- Takes a motor shaft's torque into the gear that rolls a robot's wrist.
- Datum: the pinion's rear end, z forward, mm.
- Drive: a floating coupling slides on from behind, with a splined bore of module 0.8, 16 teeth; it reaches to z 41.
- Seal: 20 × 35 × 7, at z 49 to 56, with oil in front of it.
- Only support: a double-row ball bearing 20 × 47 × 20.6, at z 70 to 90.6; a circlip on the shaft behind it.
- Mating wheel: module 1.5, 85 teeth, 20° pressure angle, 18 wide, at z 132 to 150, centre distance 84. The bore round the pinion there is 50.
- 11 Nm, 21 Nm at peak, up to 5,070 rpm, in both directions.
- One per robot, 1,000 a year.

A centre distance of 84 mm with an 85-tooth wheel asks for 27 teeth. I cut them into the shaft itself: a separate gear would need a key and a hub for no gain. They are 20 mm wide, 1 mm more than the wheel on each side.

The teeth overhang the bearing. At peak they push with 21 / 0.02025 / cos 20° = 1,100 N, 50 mm ahead of the seat's front edge; that bends the 20 mm diameter there with about 70 MPa. Ahead of the seat the shaft grows to 26 mm, which also gives the bearing its shoulder. The thinnest place under torque is the 10.6 mm neck in front of the spline, with 90 MPa of shear at peak.

The seal goes on from behind, lip first, over the edge at z 39. The lip of a seal for a 20 mm shaft needs a start at 18 mm, or it can fold over and leak; a plain 0.5 mm chamfer would start at 19 mm. So a 20° lead-in runs from 18 to 20 mm there, 2.7 mm long. It ends at z 41.7, 7 mm short of the seal.

16MnCr5 is turned, both toothings are hobbed, and the piece is case-hardened. Seal land and bearing seat are then ground. The flanks run at 11 m/s, so they are honed at a gear shop.

CAD program (CadQuery, mm):

```python
"""A4 pinion."""

import math
import cadquery as cq

LEAD_IN = 0.5  # chamfer on seats, spigots and shaft ends
BACKLASH = 0.08  # taken off each tooth, in modules
LIGHT_PRESS = 0.01

SPLINE = dict(module=0.8, teeth=16)
SPLINE_D, SPLINE_NECK = 14.4, 10.6
WRIST_SPUR = dict(module=1.5, teeth=27)
PINION_BEARING = (20, 47, 20.6)  # 3204, double row
PINION_STEM = [(9, 4), (SPLINE_D, 22), (SPLINE_NECK, 13), (20, 29.7), (19, 1.3), (20 + LIGHT_PRESS, PINION_BEARING[2])]
A4_PINION = [*PINION_STEM, (26, 40.4), (43.5, 20)]
SEAL_LEAD_IN = dict(d=18, angle=20)  # the seal's lip climbs it onto its land; the angle is to the axis


def polar(radius, angle):
    return radius * math.cos(math.radians(angle)), radius * math.sin(math.radians(angle))


def turned(corners):
    """An outline of (radius, height), revolved about Z."""
    solid = cq.Workplane("XZ").polyline(corners).close().revolve(360, (0, 0, 0), (0, 1, 0))
    return solid.rotate((0, 0, 0), (0, 0, 1), 37)  # keeps the seam off the teeth


def stepped(steps):
    """The corners (radius, z) of a stepped shaft, with a lead-in on each outer edge but those of circlip grooves."""
    corners, z = [], 0
    for k, (d, length) in enumerate(steps):
        for end, way, other in ((z, 1, k - 1), (z + length, -1, k + 1)):
            free = not 0 <= other < len(steps) or (d - steps[other][0] > 3 * LEAD_IN and steps[other][1] > 2)
            corners += [(d / 2 - LEAD_IN, end), (d / 2, end + way * LEAD_IN)][::way] if free else [(d / 2, end)]
        z += length
    return corners


def length_of(steps):
    return sum(length for _, length in steps)


def flank(module, teeth, radius):
    """Half the angle, in degrees, that an involute tooth of 20 degrees fills at a radius."""
    base = module * teeth / 2 * math.cos(math.radians(20))
    at_pitch, here = math.radians(20), math.acos(min(base / radius, 1))
    return math.degrees((math.pi / 2 - BACKLASH) / teeth + math.tan(at_pitch) - at_pitch - math.tan(here) + here)


def tooth_gaps(module, teeth, d, z, width):
    """A ring around the outline of a spur gear, with a tooth on +X."""
    root, tip = module * (teeth / 2 - 1.25), module * (teeth / 2 + 1)
    start = module * teeth / 2 * math.cos(math.radians(20))
    radii = (root, start, 0.55 * start + 0.45 * tip, tip)
    ring = cq.Workplane("XY", origin=(0, 0, z)).circle(d).moveTo(*polar(root, -flank(module, teeth, root)))
    for k in range(teeth):
        middle = 360 * k / teeth
        up, down = ([polar(r, middle + side * flank(module, teeth, r)) for r in radii] for side in (-1, 1))
        following = polar(root, middle + 360 / teeth - flank(module, teeth, root))
        ring = (
            ring.lineTo(*up[1])
            .threePointArc(up[2], up[3])
            .threePointArc(polar(tip, middle), down[3])
            .threePointArc(down[2], down[1])
            .lineTo(*down[0])
            .threePointArc(polar(root, middle + 180 / teeth), following)
        )
    return ring.close().extrude(width)


length = length_of(A4_PINION)
part = turned([*stepped(A4_PINION), (0, length), (0, 0)])

edge, slope = length_of(PINION_STEM[:3]), math.tan(math.radians(SEAL_LEAD_IN["angle"]))
part = part.cut(turned([*[(SEAL_LEAD_IN["d"] / 2 + rise * slope, edge + rise) for rise in (-1, 4)], (12, edge + 4), (12, edge - 1)]))

# step and size of the shaft's teeth and spline
for k, gear in ((len(A4_PINION) - 1, WRIST_SPUR), (1, SPLINE)):
    d, width = A4_PINION[k]
    part = part.cut(tooth_gaps(**gear, d=d, z=length_of(A4_PINION[:k]), width=width))

result = part
```
